Hands must be kept out of the side frames of a sheet metal shear, where eccentrics and a chain turn; this cover closes the rear part of each frame's open inner side, 120 a year. With y rearward from the cutting line and z up from the floor, it is fixed to M6 tabs at y 230, z 175, 365 and 570, and joined to a front cover by two M4 screws at y -55, z 185 and 415. A 70 mm shaft, already in place, crosses it at y -45, z 292; a table plate ends at y -15 and z 485 in the same plane; the frame runs from z 110 to y 255; and a slider 130 deep from y 0, whose foot stands at z 620 when raised, passes 2 mm outside it with a grease nipple, 7 mm across flats, at y 65, whose axis comes down to z 622.

The cover is a flat guard that has to go on after the shaft. I laser cut it from 2 mm DC01. Round the shaft it has a 78 mm opening, 4 mm clear all round, which runs out to the front edge, so the sheet slides over the shaft from behind. The front cover closes that slot again.

Its edge steps round the table plate with 1 mm of play. A tongue rises to z 625, 5 mm past the foot of the raised slider, to keep fingers from under it as it comes down. A notch 14 wide and 8.5 deep in the tongue lets the grease nipple through, with just over 1 mm to spare under it. That leaves a gap 3.5 mm high under the raised foot, and the slider runs 4 mm behind the cover's inner face, where ISO 13857 asks 2 mm. A notch 10 deep would leave 5 mm, for which it asks 10 mm, so a fingertip could be caught.

The notch is still not safe: the nipple comes down almost to its floor and would crush a finger that lies there, which a shallower notch would not cure. Before the cover is made, the slider must be given a flush nipple, sunk below its face, and the notch must then be left out; the tongue then laps the raised foot by 5 mm all along. I ask the slider's designer for an M8 one in a counterbore 15 wide and 4 deep, where its 3 mm head lies 1 mm below the face. Until the slider has it, the notch has to stay, since a nipple that stands out would land on the tongue.

Two 5.4 mm holes in the seam take self-clinching M4 nuts, since nobody can hold a nut behind it. The edges are broken by 0.4, except in the two notches, where shaft and nipple stand.

CAD program (CadQuery, mm):

```python
"""Rear inner cover. Shaft and nipple stand in its two notches; its other edges are broken."""

import cadquery as cq

CLEAR = {4: 4.5, 5: 5.5, 6: 6.6, 8: 9, 10: 11, 12: 13.5, 16: 17.5}  # ISO 273 clearance holes
EDGE_BREAK, THIN_EDGE_SHARE = 0.5, 0.2  # the chamfer on cut edges that a hand meets; on thin sheet, its share of the thickness
CLINCH_HOLE = 5.4
WALL = 10
REAR = 255
TABLE_Z = 820
SHEET = 2
TAB_L = 30
COVER_Z = (110, 600)
COVER_SEAM_Y = -55
COVER_LAP = 10
REAR_TAB_Y = REAR - WALL - TAB_L / 2
REAR_TAB_Z = (175, 365, 570)
SEAM_SCREW_Z = (185, 415)
SLIDER_W = 130
SLIDER_Z = (620, 1080)
GIB_ROOM = 15
GREASE_Y = SLIDER_W / 2
BED_BOTTOM = -335
SHAFT_Y = -45
SHAFT_Z = 292
SHAFT_D = 70


def rear_inner_cover():
    """Its tongue laps the foot of the raised slider, to keep fingers from under that; a notch clears the grease nipple."""
    (low, high), seam, step = COVER_Z, COVER_SEAM_Y - COVER_LAP, (1 - GIB_ROOM, TABLE_Z + BED_BOTTOM - 1)
    edge, top = SLIDER_W + 5, SLIDER_Z[0] + 5
    tongue = [(edge, high), (edge, top), (step[0], top)]
    cover = (
        cq.Workplane("YZ")
        .polyline([(seam, low), (REAR - 2, low), (REAR - 2, high), *tongue, step, (seam, step[1])])
        .close()
        .extrude(SHEET / 2, both=True)
        .faces("<X or >X")
        .edges()
        .chamfer(min(EDGE_BREAK, THIN_EDGE_SHARE * SHEET))
    )

    grease_notch = (
        cq.Workplane("YZ")
        .center(GREASE_Y, top)
        .rect(14, 17)  # 8.5 deep, so that only 3.5 stays open under the raised foot
        .extrude(SHEET, both=True)
        .edges("|X")
        .fillet(5)
    )
    radius = (SHAFT_D + 8) / 2
    shaft_notch = (
        cq.Workplane("YZ")
        .moveTo(seam, SHAFT_Z - radius)
        .lineTo(SHAFT_Y, SHAFT_Z - radius)
        .threePointArc((SHAFT_Y + radius, SHAFT_Z), (SHAFT_Y, SHAFT_Z + radius))
        .lineTo(seam, SHAFT_Z + radius)
        .close()
        .extrude(SHEET, both=True)
    )
    tab_holes = (
        cq.Workplane("YZ")
        .pushPoints([(REAR_TAB_Y, z) for z in REAR_TAB_Z])
        .circle(CLEAR[6] / 2)
        .extrude(SHEET, both=True)
    )
    seam_holes = (
        cq.Workplane("YZ")
        .pushPoints([(COVER_SEAM_Y, z) for z in SEAM_SCREW_Z])
        .circle(CLINCH_HOLE / 2)
        .extrude(SHEET, both=True)
    )
    return cover.cut(grease_notch).cut(shaft_notch).cut(tab_holes).cut(seam_holes)


result = rear_inner_cover()
```
